- Seats a flat-backed camera on the round tool end of a robot arm. The camera measures positions, so it must not shift or tilt.
- Tool end: a barrel 86 mm in diameter. Heights are from the centre of its 10 mm cable hole; the barrel's plain surface runs from 17 above to 20 below.
- Two M4 threads in the barrel, 10 below the hole and 7 to each side of it.
- The camera's back plate is flat and stands 48 mm from the barrel's axis. Its cable and both screws pass through to the barrel.
- The camera weighs about 0.3 kg and is carried in every attitude.
- Indoors, with splashes.
- 50 a year.

Between a round barrel and a flat plate the camera would rock on a line. This block fills the gap: one face is hollowed to the barrel's 43 mm radius, the other is flat.

I mill it from 6061. A plastic block would creep under the screws, and the camera's aim would creep with it.

It is 28 mm wide and 24 mm high, from 8 above the cable hole to 16 below. That covers both screws and the hole, and stays on the barrel's plain part. The thickness follows from the neighbours: 48 − 43 = 5 mm in the middle, growing to 7.3 mm at the edges.

The screws only pass through, in 4.5 mm holes, so they clamp plate, saddle and barrel in one stack. The 10 mm cable hole lines up with the barrel's.

CAD program (FreeCAD, mm):

```python
"""Camera saddle. z is the barrel's axis and points up; the cable hole's centre lies at z = -78, and the camera on the -x side."""

import FreeCAD as App
import Part
from FreeCAD import Vector

END_D = 86
SADDLE_TOP, SADDLE_H, SADDLE_W, CAMERA_LEAD_Z, CAMERA_LEAD_D, CAMERA_SCREW_Z = -70, 24, 28, -78, 10, -88
CAMERA_X = -76
CAMERA_DEEP = 56
CLEAR = {3: 3.4, 4: 4.5, 5: 5.5, 6: 6.6, 8: 9, 10: 11}


def bore_tool(place, d, depth):
    return Part.makeCylinder(d / 2, depth + 0.2, place - Vector(0.2, 0, 0), Vector(1, 0, 0))


def clear(places, size, depth):
    """Clearance holes for screws of that size, drilled from places."""
    return [bore_tool(p, CLEAR[size], depth) for p in places]


CAMERA_BACK_X = CAMERA_X + CAMERA_DEEP / 2
CAMERA_SCREWS = [Vector(CAMERA_BACK_X, y, CAMERA_SCREW_Z) for y in (-7, 7)]
CAMERA_LEAD = Vector(CAMERA_BACK_X, 0, CAMERA_LEAD_Z)

SADDLE_HOLES = clear(CAMERA_SCREWS, 4, 7) + [bore_tool(CAMERA_LEAD, CAMERA_LEAD_D, 7)]

saddle = Part.makeBox(20, SADDLE_W, SADDLE_H, Vector(CAMERA_BACK_X, -SADDLE_W / 2, SADDLE_TOP - SADDLE_H))
barrel = Part.makeCylinder(END_D / 2, SADDLE_H + 2, Vector(0, 0, SADDLE_TOP - SADDLE_H - 1))
saddle = saddle.cut(barrel)
for hole in SADDLE_HOLES:
    saddle = saddle.cut(hole)

result = saddle
Part.show(result)
```
